- Joins a gear motor and a plastic bearing bush to the lower end of a pellet auger's tube. Motor, bush and auger must draw out as one.
- Datum: the auger's axis.
- Tube flange: 72 mm square, four M4 threads at 60 x 60 pitch.
- Motor: 72 mm square face on four legs, 10 mm across, at the same 60 x 60 pitch. Its screws run through to the flange.
- Bush: 45.7 mm across, flat against this part on the tube side. A 22 mm boss passes through toward the motor. Three 4.2 mm tapping screws hold it, on an 18 mm radius at 30°, 150° and 270°.
- Loads: 5 N m from the motor. With a 42 mm auger pitch, that is up to 750 N of thrust from the bush toward the motor.
- Outdoors under cover, with wood dust; 2,000 a year.

Thrust governs this plate. The bush pushes on its middle with up to 750 N, and four screws at the corners hold it back, 187 N each. The weakest section runs across the middle, where the holes leave 44.8 mm. Even with the whole push taken at the centre, 5 mm sheet sees 375 × 30 / (44.8 × 5² / 6) = 60 MPa there, well below the 200 MPa or so at which 304 yields.

It is a flat laser-cut piece of 304 stainless, 72 mm square like the two faces it lies between, with 6 mm corner radii.

The centre hole is 22.4 mm and clears the boss by 0.2 mm all round. The corner holes are 5 mm for M4 screws, plain and not threaded, so the motor's long screws clamp the whole stack to the flange. Taking out those four frees everything. The three 4.8 mm holes for the bush's own screws lie inside the bush's outline, and those screws stay in when the drive is drawn.

The part in OpenSCAD (millimetres):

```openscad
// Motor plate. Four screws free it with motor, bush and auger, which draw out of the tube as one.

$fn = 96;

PLATE = 72;
PLATE_T = 5;
MOTOR_PITCH = 60;
BOSS_D = 22;
BUSH_SCREW_R = 18;
CORNER_R = 6;

// Plate outline with the bore and the four motor screw holes
module drive_plate(bore, screw) {
    difference() {
        offset(r = CORNER_R)
            square(PLATE - 2 * CORNER_R, center = true);
        circle(d = bore);
        for (x = [-1, 1], y = [-1, 1])
            translate([x, y] * MOTOR_PITCH / 2)
                circle(d = screw);
    }
}

module plate() {
    linear_extrude(PLATE_T)
        difference() {
            drive_plate(BOSS_D + 0.4, 5);
            // Bush screws
            for (a = [30, 150, 270])
                rotate(a)
                    translate([BUSH_SCREW_R, 0])
                        circle(d = 4.8);
        }
}

plate();
```
